- Job: hold a plastic focus knob on its shaft and set the drag of a microscope's coarse drive by squeezing a spring washer to 66 N.
- Shaft end: M4 x 0.7 with a dry locking patch, reaching 4.3 mm beyond the knob's seat.
- Space: a round recess in the knob, 11 mm in diameter, its floor 4 mm below the knob's rim. Nothing but the shaft's tip may stand out beyond the rim.
- Seat: glass-filled nylon around a 5 mm bore.
- Adjusted in small steps at assembly and in service, but pupils must not be able to undo it with fingers or a coin.
- Visible, touched daily, wiped damp.
- Two per microscope, 40,000 a year.

A standard 7 mm hexagon would leave a socket only 1.5 mm of room around its corners. The nut is therefore round, 10 mm in diameter, and driven by a two-pin spanner. Fingers can't grip its edge and a coin finds no slot.

The pin holes are 1.4 mm in diameter and 1.4 mm deep, on a 3.5 mm radius. That leaves 0.8 mm of metal both to the thread and to the outside.

It is 4 mm high, flush with the knob's rim, and gives 4/0.7 = 5.7 turns of thread. Under 66 N the seat sees about 66/52 mm² = 1.3 MPa, harmless to nylon.

Brass bar turns and threads quickly, and chrome plating keeps the visible face clean. The top edge is rounded 0.5 mm.

The part in FreeCAD (millimetres):

```python
"""Knob nut."""

import FreeCAD as App
import Part
from FreeCAD import Vector

KNOB_NUT_D = 10
KNOB_NUT_H = 4

KNOB_NUT_PINS = (1.4, 3.5, 1.4)


def two_hole_nut(d, height, thread, pins):
    pin_d, pin_r, pin_depth = pins

    nut = Part.makeCylinder(d / 2, height)
    bottom = [e for e in nut.Edges if e.CenterOfMass.z < 1e-4]
    nut = nut.makeChamfer(0.2, bottom)
    top = [e for e in nut.Edges if e.CenterOfMass.z > height - 1e-4]
    nut = nut.makeFillet(d / 20, top)

    chamfer = thread / 16
    nut = nut.cut(Part.makeCylinder(thread / 2, height))
    nut = nut.cut(Part.makeCone(thread / 2, thread / 2 + chamfer, chamfer,
                                Vector(0, 0, height - chamfer)))

    for x in (pin_r, -pin_r):
        nut = nut.cut(Part.makeCylinder(pin_d / 2, pin_depth,
                                        Vector(x, 0, height - pin_depth)))
    return nut


result = two_hole_nut(KNOB_NUT_D, KNOB_NUT_H, 4, KNOB_NUT_PINS)
Part.show(result)
```
